A hanging mannequin's waist plate lies on a 45 x 45 mm box-section support arm. Your part sits under that arm, takes its bolts, and props the drive frame below the waist.

Datum: figure's middle, x to the back, y along the arm, z = 0 at the arm's underside. The arm begins at y = 97. Four M8 bolts come down through it at x = ±11, y = 107 and 135, and end 9.2 mm below its underside. The frame's outer face is at y = 25; an M8 bolt comes through it along y at x = 24, z = -6 and projects 10 mm.

A swinging lever at y = 63 to 71 comes forward to about x = 52. Keep 25 mm from it, for fingers. Two moving rods pass the strut as well: one in front, at y = 76 to 92, comes back to about x = 3, and one rises from the lever's tip, at y = 46 to 62. A fixed hood, notched for the strut, keeps fingers off both, so the strut need only clear them. A sideways push on a foot loads the frame bolt with up to 2.5 kN along y. A backward push adds some fore-and-aft load, shared with the waist plate. Indoors; 200 a year.

One flat piece can do both jobs: a 45 x 44 mm pad under the arm, and a strut running inward to the frame. I cut it by laser from 12 mm S235, tap it in a jig and powder coat it.

The thickness puts the frame bolt in the middle of the edge and gives the four arm bolts their full 9.2 mm of thread, so no nuts are needed underneath. The strut's end is tapped M8, 14 mm deep, for the frame bolt.

The strut is 22 mm wide round that thread. Beyond it, the rear edge steps in to x = 27, which leaves 25 mm to the lever and a neck of 14 mm. There 2.5 kN gives 2,500 / (14 x 12) = 15 MPa. The neck's centre is 4 mm off the bolt line, which adds 10,000 / 392 = 26 MPa. That is about 40 MPa in all, against 235. How much fore-and-aft load the neck takes is still to be tested.

The model, in CadQuery:

```python
"""Clamp plate. It clamps the support arm to the waist plate, and its strut takes the figure's moments off that thin plate.

x and y are the brief's, but z = 0 is the plate's underside, 12 mm below the arm's underside.
"""

import math
import cadquery as cq

PITCH = {3: 0.5, 4: 0.7, 5: 0.8, 6: 1, 8: 1.25, 10: 1.5}
BEAM = 45
BEAM_SCREW_X = 11
BEAM_SCREW_Y = (107, 135)
CLAMP_L = 44
CLAMP_T = 12
STRUT_X, STRUT_W, STRUT_TAP, STRUT_ROOT = 24, 22, 14, 120  # the clamp plate reaches on between the moving rods to the frame
STRUT_NECK, STRUT_HEAD, STRUT_BLEND = 14, 20, 8  # past its tapped head it is cut back for the swinging lever
BEAM_SCREWS = [(i * BEAM_SCREW_X, y) for y in BEAM_SCREW_Y for i in (-1, 1)]
BEAM_MID = sum(BEAM_SCREW_Y) / 2
FRAME_Y = 20
FRAME_T = 5
FRAME_OUT = FRAME_Y + FRAME_T


def tap_drill(d):
    return round(d - PITCH[d] + 0.01, 1)


def drilled_depth(d, depth):
    return math.ceil(depth + 3 * PITCH[d])


def blind_thread(places, d, depth):
    """A tapped hole down -z from the current places, with its deeper pilot hole."""
    return places.cboreHole(tap_drill(d), d, depth, drilled_depth(d, depth))


front, head = STRUT_X - STRUT_W / 2, FRAME_OUT + STRUT_HEAD
near, far = BEAM_MID - CLAMP_L / 2, BEAM_MID + CLAMP_L / 2
plate = (
    cq.Workplane("XY")
    .polyline([
        (front, FRAME_OUT), (front + STRUT_W, FRAME_OUT), (front + STRUT_W, head), (front + STRUT_NECK, head + STRUT_BLEND),
        (front + STRUT_NECK, STRUT_ROOT - STRUT_BLEND), (BEAM / 2, STRUT_ROOT),
        (BEAM / 2, far), (-BEAM / 2, far), (-BEAM / 2, near), (front, near),
    ])
    .close()
    .extrude(CLAMP_T)
    .edges("|Z")
    .filter(lambda e: e.Center().y > head - 1)
    .fillet(4)
)
plate = plate.faces(">Z").workplane(origin=(0, 0, 0)).pushPoints(BEAM_SCREWS).hole(8)
strut_end = cq.Workplane(cq.Plane(origin=(STRUT_X, FRAME_OUT, CLAMP_T / 2), xDir=(1, 0, 0), normal=(0, -1, 0)))
plate = blind_thread(plate.copyWorkplane(strut_end), 8, STRUT_TAP)

result = plate
```
